Two pillars hold apart the plates of a gauge movement. They also stop its toothed lever, and one anchors the hairspring; both should be the same part. Heights are from the lower plate's upper face.

- Both plates are 1.5 mm thick, with 11 mm between them.
- The lower plate has a 4 mm hole, countersunk to 4.8 mm underneath. This joint is permanent. Below the plate, a space 6.1 mm wide and 0.8 mm deep is free.
- The upper plate has a 4 mm hole and must come off again, held by an M2.5 x 5 screw.
- The lever strikes the pillar's side between 0.75 and 2.25 mm, with up to 5 N. It needs a round face of 6 mm diameter there.
- The spring's ribbon, 0.15 x 0.5 mm, passes 1.875 mm from the pillar's axis at a height of 4 mm, and is fixed there.
- Compressor vibration is constant.
- Quantity: 20,000 a year.

Spacer, stop and spring anchor fit on one turned post. It is C260 brass, because the foot is riveted and a free-cutting brass could crack there.

The 6 mm body is 11 mm long, and its shoulders set the distance between the plates. The 4 mm foot is spun into the countersink and to a head 5 mm across and 0.45 mm high, inside the free space below.

On top, a 3.96 mm spigot locates the upper plate. It is 1.3 mm high, 0.2 mm less than the plate, so the screw clamps the plate and not the spigot. The M2.5 hole is 5.6 mm deep. The 5 mm screw enters it by 4.8 mm and cannot bottom.

A slit 0.6 mm high takes the 0.5 mm ribbon, with room for solder. It is cut 1.2 mm deep, so that its floor just meets the ribbon's inner face. It lies 1.45 mm above the lever's contact and 2.4 mm below the screw hole, and weakens neither.

The part in build123d (millimetres):

```python
"""Pillar. The slit in the first pillar takes the hairspring's outer end."""

from build123d import *

UP = (Align.CENTER, Align.CENTER, Align.MIN)
DOWN = (Align.CENTER, Align.CENTER, Align.MAX)
PLAY = 0.04
M2_5 = 2.5
SHELF_Z = 12
PLATE_T = 1.5
PILLAR_D = 6
PILLAR_H = 11
TENON_D, TENON_H, FOOT_L, FLARE, FOOT_HEAD_D, FOOT_HEAD_H = 4, 1.3, 2.3, 0.4, 5, 0.45
PILLAR_TAP = 5.6
FRAME_Z = SHELF_Z + PLATE_T
PINION_W = 3
COLLET_H = 2
ANCHOR_DEPTH = 1.2
ANCHOR_SLIT = 0.6
SPRING_Z = FRAME_Z + PINION_W + COLLET_H / 2


def steps(z, *sizes):
    """Stacks cylinders (diameter, length) and cones (diameter, length, upper diameter) on the axis, upward from z."""
    for d, length, *upper in sizes:
        with Locations((0, 0, z)):
            if upper:
                Cone(d / 2, upper[0] / 2, length, align=UP)
            else:
                Cylinder(d / 2, length, align=UP)
        z += length


def bore(d, z0, z1):
    with Locations((0, 0, z0)):
        Cylinder(d / 2, z1 - z0, align=UP, mode=Mode.SUBTRACT)


def tenon(riveted):
    """A foot that is spun over into the countersink under the lower plate, and to a head beyond it."""
    Cylinder(TENON_D / 2, PLATE_T if riveted else FOOT_L, align=DOWN)
    if riveted:
        steps(-PLATE_T - FOOT_HEAD_H, (FOOT_HEAD_D, FOOT_HEAD_H), (TENON_D + 2 * FLARE, FLARE, TENON_D))


riveted = True

with BuildPart() as pillar:
    tenon(riveted)
    steps(0, (PILLAR_D, PILLAR_H), (TENON_D - PLAY, TENON_H))
    bore(M2_5, PILLAR_H + TENON_H - PILLAR_TAP, PILLAR_H + TENON_H)
    with Locations((PILLAR_D / 2, 0, SPRING_Z - FRAME_Z)):
        Box(2 * ANCHOR_DEPTH, PILLAR_D, ANCHOR_SLIT, mode=Mode.SUBTRACT)

result = pillar.part
```
